The iron body of our DN100 butterfly valve must never touch the water, and the valve must seal at 16 bar from either side, up to 80 °C. This part does both, and also seals against the two pipe flanges.

It lies in an as-cast bore of 114 mm, 127 mm long, with a recess 142 mm across and 3.5 mm deep at each end. A 1.5 mm chamfer leads from the bore into each recess. The disc is a slice of a 101.8 mm sphere, centred in the bore. Its 28 mm hub ends in flats 49.2 mm above and below the pipe's axis. The stem through it measures 17.96 mm above the disc and 13.96 mm below, and turns 90°. Above, it leaves through an 18.5 mm hole in the iron. Below, it runs in the foot bush, 14 mm in bore and 16 mm outside, which is pressed in before the rubber is moulded. The top of this bush lies 57.5 mm below the pipe's axis, under a countersink 17 mm across in the iron. The pipe flanges are flat and close right up to the iron faces. One pipe may be removed while the other is under pressure. We need 3,000 a year.

With one pipe off, a loose liner could be pushed out, so this one is EPDM vulcanised straight into the primed body. The rubber also takes up the rough casting.

The seat is 100 mm in bore, 32 mm wide and 7 mm thick. The disc squeezes it by 0.9 mm on the radius, or 13%. From the seat the bore opens to 105 mm at each face, so that the two mould plugs draw.

Flats 48.3 mm from the axis press 0.9 mm against the disc's hub ends, open or shut, and form the first stem seal. The stem holes are 17.4 and 13.4 mm, each about 0.6 mm under the stem, and grip it as a second seal. The smaller hole is at the bottom, so one pin from above can core both.

The lips fill the recesses flush. Three rounded ribs on each stand 1.2 mm proud, and the pipe flanges flatten them.

CAD program (FreeCAD, mm):

```python
"""Liner. It is vulcanised into the body."""

import FreeCAD as App
import Part
from FreeCAD import Vector

FACE_TO_FACE = 127
FLANGE_CHAMFER = 1.5
SEAT_D = 114
LIP_SEAT = 3.5
FACE = FACE_TO_FACE / 2
BORE_D, MOUTH_D, BAND_W, LIP_D = 100, 105, 32, 142
FACE_RIBS, FACE_RIB_W, FACE_RIB_H = (57.5, 62.8, 68.1), 4.6, 1.2
SQUEEZE, STEM_GRIP = 0.9, 0.6  # of the 7 thick seat by the disc, and on the stem's diameter
DISC_HUB_D = 28
DISC_HUB_L = 98.4
FOOT_BUSH, NECK_BUSH = (14, 16, 15), (18, 20, 20)  # bore, outside, length
FOOT_Z = -72.5
TAIL_D, STEM_D = FOOT_BUSH[0], NECK_BUSH[0]
NECK_HOLE = 18.5
FOOT_LEAD_IN = 17

ORIGIN, Y_AXIS, Z_AXIS = Vector(0, 0, 0), Vector(0, 1, 0), Vector(0, 0, 1)


def rod(d, z0, z1):
    return Part.makeCylinder(d / 2, z1 - z0, Vector(0, 0, z0))


def polygon_face(points):
    return Part.Face(Part.makePolygon([*points, points[0]]))


def both_ways(half):
    return [(r, -y) for r, y in reversed(half)] + half


def lined_profile():
    """Half of the face that the liner is bonded to: the cored bore and the recess for the lip."""
    floor, c = FACE - LIP_SEAT, FLANGE_CHAMFER
    return [(SEAT_D / 2, floor - c), (SEAT_D / 2 + c, floor), (LIP_D / 2, floor), (LIP_D / 2, FACE)]


def foot_lead_in():
    """The countersink above the foot bush; the liner's rubber fills it."""
    r, z, bush = FOOT_LEAD_IN / 2, -SEAT_D / 2, FOOT_Z + FOOT_BUSH[2]
    return Part.makeCone(r + bush - z, r + 1, z + 1 - bush, Vector(0, 0, bush))


flat = DISC_HUB_L / 2 - SQUEEZE

profile = both_ways([*lined_profile(), (MOUTH_D / 2, FACE), (BORE_D / 2, BAND_W / 2)])
liner = polygon_face([Vector(r, y, 0) for r, y in profile]).revolve(ORIGIN, Y_AXIS, 360)
mouths = [
    e
    for e in liner.Edges
    if isinstance(e.Curve, Part.Circle) and abs(e.Curve.Radius - MOUTH_D / 2) < 1e-4
]
liner = liner.makeFillet(1.5, mouths)

ribs = []  # they are the flange gaskets
for r in FACE_RIBS:
    for side in (1, -1):
        ellipse = Part.Ellipse(Vector(r, side * FACE, 0), FACE_RIB_W / 2, FACE_RIB_H)
        section = Part.Face(Part.Wire(ellipse.toShape()))
        ribs.append(section.revolve(ORIGIN, Y_AXIS, 360))

# flats under the disc's hub
half_l = DISC_HUB_D / 2 + 5
flat_profile = both_ways([(flat, BAND_W / 2 - 1), (flat + 4, BAND_W / 2 + 12)])
flats = polygon_face([Vector(-half_l, y, z) for z, y in flat_profile]).extrude(
    Vector(2 * half_l, 0, 0)
)

result = (
    liner.fuse(ribs)
    .fuse(flats)
    .fuse(flats.mirror(ORIGIN, Z_AXIS))
    .fuse(rod(NECK_HOLE, flat + 1, SEAT_D / 2))
    .fuse(foot_lead_in())
    .cut(rod(STEM_D - STEM_GRIP, 0, SEAT_D))
    .cut(rod(TAIL_D - STEM_GRIP, -SEAT_D, 0))
    .removeSplitter()
)
Part.show(result)
```
